- Three identical bars tie the two side rails of a towing vehicle together at the top; 450 bars a year.
- Rails: inner faces 436.7 apart, outer faces 446.2 apart. Their top edge can be notched, and nothing may stand above it.
- Hung below, by M10 bolts from underneath that reach 12 mm into the bar: the drive unit at 150 each side of the middle, the tow pin's plate at 30 each side. All lie on the bar's centre line.
- M10 lifting eyes from above at 184 each side; a 200 kg vehicle hangs on four.
- Worst load: a snatch on the tow pin puts 1.5 kN lengthwise and 1.5 kN up or down on one bar, shared by the two bolts at ±30.

One pattern serves all three places, so every bar has all six holes, laser cut and tapped M10. S235 plate of 12.7 mm gives the 12 mm of bolt a full thread, so no nut stands above the rails.

The snatch sets the width. With the ends taken as hinged, each bolt bends the bar with 750 N × 188 mm = 141 N m, both upwards and lengthwise. At 44 mm wide, less the 10 mm hole, that is 154 MPa from the vertical load and 35 MPa from the other, together about 190 MPa against a yield of 235.

At each end a tab 16 mm wide drops into a notch in the rail and is welded there, with its top flush. The tabs sit 10 mm off the centre line.

The model, in build123d:

```python
"""Cross bar."""

from build123d import *

SKIN = 1.9
FRAME = 4.76
BAR = 12.7
WIDTH = 450
SIDE_X = WIDTH / 2
INNER_X = SIDE_X - SKIN
RAIL_X = INNER_X - FRAME  # the rails' inner faces
BAR_W = 44
BAR_TAB = 16
BAR_TAB_Y = -10
BRIDGE_BOLT_X, PIN_BOLT_X = 150, 30
EYE_X = 184  # with the lid off, the vehicle is hoisted by DIN 580 M10 eyes in the first and last bar
CUT = Mode.SUBTRACT

with BuildPart() as bar:
    with BuildSketch():
        Rectangle(2 * RAIL_X, BAR_W)
        with Locations((0, BAR_TAB_Y)):
            Rectangle(2 * INNER_X - 1, BAR_TAB)
        with Locations(*[(s * x, 0) for s in (1, -1) for x in (BRIDGE_BOLT_X, PIN_BOLT_X, EYE_X)]):
            Circle(5, mode=CUT)  # M10
    extrude(amount=BAR)

result = bar.part
```
